The dust bin of a robot vacuum needs a valve on its inlet: open while the fan runs, shut when it stops, so that dust does not fall back out or spill when the bin is carried.

Datum: centre of the inlet on the inner face of the bin's front wall. The opening is 56 wide and 18 high. The wall is 2.5 thick and has four 2.4 mm holes, 16 above the centre, at ±8 and ±24 sideways. It leans 1 degree, its foot inward; the holes are level. The bin lifts out past an edge of the robot's deck that stands 2.2 in front of the wall at the holes. The bin's floor is 18 below the centre, the lid's frame 22 above it, and a mesh screen stands 33 behind the wall.

The fan can pull 5,000 Pa, but the valve should take only a small part of that. Expect grit, hair and rinsing with water. One per robot, 60,000 a year.

A hinged plate would need a pin and a spring, and grit would jam both. A sheet of silicone is seal, hinge and spring in one, and it stands rinsing.

It is 62 wide and 31 high, and laps the opening by 3 at the sides and below. Above, it runs up past the holes. It hangs on the inside of the wall, so the air pushes it open and dust inside pushes it shut.

Thickness decides the loss. The free part, below the buttons' stems, is 26.7 long and 1 mm thick. With a modulus of 2 MPa, about 55 Pa bends it by some 60 degrees, and up to 10 Pa more lifts its weight: together under 2 % of what the fan can give. Bent inward it stays short of the screen.

Four buttons are moulded on. Their stems, 2.6 across, fill the 2.4 mm holes tightly. Their heads are cones of 3.4 that are pulled through from inside and then hold behind the wall. A head alone gives nothing to pull by: its tip enters its hole by under 0.3 before the cone jams. So each head ends in a tail 2 across and 12 long, of which over 9 then stands out in front of the wall to grip. The tail is cut off at the head once it holds: the head stands 1.2 out and passes the deck's edge by 1, so a longer stump would catch there. No screws or glue are needed, and a worn flap can be changed by hand.

CAD program (FreeCAD, mm):

```python
"""Inlet flap. Buttoned through the bin's wall along its top edge. The air bends it open; with the fan off it keeps the dirt in.
The origin is the robot's, on the floor under its centre; the brief's datum lies at (0, 13, 45), with y into the bin and z up."""

import math
import FreeCAD as App
import Part
from FreeCAD import Vector


def cos(angle):
    return math.cos(math.radians(angle))


def tan(angle):
    return math.tan(math.radians(angle))


def both(*points):
    """Each point on the left side, and its twin on the right."""
    return [(side * x, y) for x, y in points for side in (1, -1)]


DRAFT = 1
WALL = 2.5
DECK = 76
THROAT_Z = 45
BIN_FRONT = 10


def posts(points, d, y0, y1, draft=0):
    """Round posts at the points (x, z), from y0 out to y1, growing slimmer toward y1."""
    h = y0 - y1
    out = Vector(0, -1, 0)
    solids = []
    for x, z in points:
        start = Vector(x, y0, z)
        if draft:
            solids.append(Part.makeCone(d / 2, d / 2 - h * tan(draft), h, start, out))
        else:
            solids.append(Part.makeCylinder(d / 2, h, start, out))
    return solids


BIN_FACE = App.Placement(Vector(0, BIN_FRONT + (DECK - THROAT_Z) * tan(DRAFT), THROAT_Z),
                         App.Rotation(Vector(1, 0, 0), DRAFT))   # the bin's front, y inward
INLET_PEGS = both((8, THROAT_Z + 16), (24, THROAT_Z + 16))   # x and z of the inlet flap's buttons
INLET_FLAP = (62, 31, 1)

width, height, thickness = INLET_FLAP
flap = Part.makeBox(width, thickness, height, Vector(-width / 2, WALL * cos(DRAFT), 3.5 - height / 2))
corners = [e for e in flap.Edges if abs(e.Length - thickness) < 1e-6]
flap = flap.makeFillet(2, corners)
flap.Placement = BIN_FACE

outside = BIN_FRONT + (DECK - INLET_PEGS[0][1]) * tan(DRAFT)
buttons = posts(INLET_PEGS, 2.6, outside + WALL + 0.5, outside)
buttons += posts(INLET_PEGS, 3.4, outside, outside - 1.2, 28)
buttons += posts(INLET_PEGS, 2, outside - 1.2, outside - 13.2)   # tails that pull the heads through; cut off at the head once it holds

result = flap.multiFuse(buttons).removeSplitter()
Part.show(result)
```
